- Lies between a motor's body and the small hood over its cable outlet.
- Datum: the hood's rear edge and its middle line.
- Hood: rim 25 mm long and 40 mm wide. It stands on four feet of 5.2 mm diameter and 1.5 mm height, at 9.6 and 19.4 mm from the rear edge and 15.2 mm to either side. In the middle of its front the rim is open for 15 mm; the cable's rubber grommet fills this gap and presses on the gasket from 19 to 25 mm, up to 18 mm wide. It is moulded up to 12 mm high, half a millimetre more than the hood leaves it.
- Below: a flat top made of two pieces that meet 6.5 mm from the rear edge. The rear one, a casting with draft, lies about 0.16 mm lower at its far end.
- An opening for the power cable's four cores, 18 mm wide, reaches from that joint to 13.5 mm, where its two corners have a radius of 3.2 mm. Its metal edge isn't rounded.
- Oil mist and dust; up to 110 °C.
- Needed: 3,000 a year.

The surface below has a joint and a slope in it, so the gasket needs thickness to follow. A 2 mm sheet over 1.5 mm feet is squeezed by 25% on the level part and still by 17% where the casting falls away: (2 − 1.66) / 2. Under the grommet it is less, since rubber presses on rubber there: 12 + 2 mm stand in 11.5 + 1.5 mm, which is about 7% if both give alike. Whether that keeps the oil mist out needs a test with the hood and cable fitted.

It covers the whole rim, 25 x 40 mm. The four holes are 5.6 mm, so the feet pass and stand on metal; the screws can't crush the rubber.

The window for the leads is 17 x 6 mm, smaller than the opening below by half a millimetre on each side. The leads therefore rub on rubber and not on the metal edge. The window's corners have a radius of 2.7 mm, which keeps the half millimetre in the opening's two front corners too: 3.2 − 2.7. A radius of 1.5 mm would bring the window right out to the opening's edge there, and no rubber would cover the metal. Between window and holes 3.9 mm remain.

Nitrile rubber resists the oil, though 110 °C is near its limit and needs a test. One steel-rule die cuts everything at once.

The model, in build123d:

```python
"""Hood gasket."""

from build123d import *

REAR_T = 15
LEAD_SLOT_W = 18
LEAD_SLOT_L = 7
LEAD_SLOT_R = 3.2
HOOD_AT = 8.5
HOOD_L = 25
HOOD_W = 40
HOOD_SCREW_X = (9.6, 19.4)
HOOD_SCREW_Y = 15.2
HOOD_GASKET_T = 2
HOOD_GASKET_HOLE = 5.6
HOOD_SCREWS = [(x, side * HOOD_SCREW_Y) for x in HOOD_SCREW_X for side in (-1, 1)]
GASKET_WINDOW = (REAR_T - HOOD_AT + LEAD_SLOT_L / 2, LEAD_SLOT_L - 1, LEAD_SLOT_W - 1, LEAD_SLOT_R - 0.5)  # middle, length, width, radius: its edge guards the leads

middle, length, width, radius = GASKET_WINDOW
with BuildPart() as gasket:
    with BuildSketch():
        RectangleRounded(HOOD_L, HOOD_W, 1, align=(Align.MIN, Align.CENTER))
        with Locations((middle, 0)):
            RectangleRounded(length, width, radius, mode=Mode.SUBTRACT)
        with Locations(HOOD_SCREWS):
            Circle(HOOD_GASKET_HOLE / 2, mode=Mode.SUBTRACT)
    extrude(amount=HOOD_GASKET_T)

result = gasket.part
```
